- Holds a belt-driven angle encoder beside the hub of a robot's turning face. Datum: the hub's axis and the back of the frame plate; Y across, Z up, depth measured backward.
- Encoder: 12 mm across, with an M6 x 0.75 bush 3 mm long. Its spindle belongs at Y = 27.1, Z = -21.6.
- Its pulley and belt run at depths of 1.0 to 4.2 mm and reach 6.1 mm from the spindle.
- Frame plate: M1.6 threads at (27.3, -30.2) and (32.1, -30.2), reached from behind.
- Room: a wall at Y = 34.2, a cover at Z = -33.5, and a wheel of 24.8 mm radius round the hub.
- The belt is a closed loop and needs tensioning at assembly.
- Load: belt tension only, a few newtons.
- Yearly need: 200.

The encoder has to sit behind its belt while the screws are in the frame plate in front, so the block is an L. A 3 mm plate, as thick as the bush is long, holds the encoder in an M6 x 0.75 thread. A foot 4 mm wide reaches forward to the frame.

The block is 7.85 mm deep, which puts the plate's front 4.85 mm behind the frame, 0.65 mm clear of the pulley. The foot lies beyond the belt, with 0.4 mm to spare.

For tension, I make the two screw holes 2 mm wide for M1.6 screws. The block can slide 0.2 mm each way before they are tightened, and no separate tensioner is needed.

The foot is narrow and the bush's thread is fine, so I use aluminium 6061-T6. The block measures 11.3 x 15.1 mm and sits 0.3 mm off the wall, or 0.1 mm when it is slid fully outward. It is milled on a carrier, which is then faced off.

The model, in build123d:

```python
"""Encoder block.

x and y are the brief's Y and Z, from the hub's axis. z = 0 is the block's back, 7.85 mm behind the frame plate, and z runs forward.
"""

import math
from build123d import *

SIDE = 72.4
END = 60.4  # from the robot's hinge, forward along the hub's axis, to the outer face of the frame plate
FRAME_T = 6.35
FRAME_X = END - FRAME_T


def ring_of(radius, count, start=0):
    return [(radius * math.cos(math.radians(start + 360 * k / count)), radius * math.sin(math.radians(start + 360 * k / count))) for k in range(count)]


BELT_CENTRES, BELT_ANGLE = 34.64, -38.5
FACE_ENCODER = ring_of(BELT_CENTRES, 1, BELT_ANGLE)[0]
BUSH_D = 6
ENCODER_BLOCK_X, ENCODER_PLATE, ENCODER_FOOT = 46.2, 3, 4
ENCODER_BLOCK_Y, ENCODER_BLOCK_Z = (22.6, 33.9), (-32.1, -17)
ENCODER_FEET, BELT_SETTING = [(27.3, -30.2), (32.1, -30.2)], 2  # holes that let the block slide to tension the belt
DOWN = (Align.CENTER, Align.CENTER, Align.MAX)


def level(z):
    return Plane.XY.offset(z)


def drill(face, points, d, depth, sink=0):
    """Holes from a face inward, with a 90 degree countersink."""
    with Locations(face), Locations(*points):
        Cylinder(d / 2, depth, align=DOWN, mode=Mode.SUBTRACT)
        if sink:
            Cone(d / 2, sink / 2, (sink - d) / 2, align=DOWN, mode=Mode.SUBTRACT)


def span(x0, x1, y0, y1, radius=0, mode=Mode.ADD):
    with Locations(((x0 + x1) / 2, (y0 + y1) / 2)):
        if radius:
            RectangleRounded(x1 - x0, y1 - y0, radius, mode=mode)
        else:
            Rectangle(x1 - x0, y1 - y0, mode=mode)


def slab(x0, x1, y0, y1, z0, z1, mode=Mode.ADD):
    with Locations(((x0 + x1) / 2, (y0 + y1) / 2, (z0 + z1) / 2)):
        Box(x1 - x0, y1 - y0, z1 - z0, mode=mode)


height = FRAME_X - ENCODER_BLOCK_X
with BuildPart() as block:
    with BuildSketch():
        span(*ENCODER_BLOCK_Y, *ENCODER_BLOCK_Z, 1)
    extrude(amount=height)
    slab(0, SIDE, ENCODER_BLOCK_Z[0] + ENCODER_FOOT, 0, ENCODER_PLATE, height, Mode.SUBTRACT)
    drill(level(ENCODER_PLATE), [FACE_ENCODER], BUSH_D, ENCODER_PLATE)
    drill(level(height), ENCODER_FEET, BELT_SETTING, height)

result = block.part
```
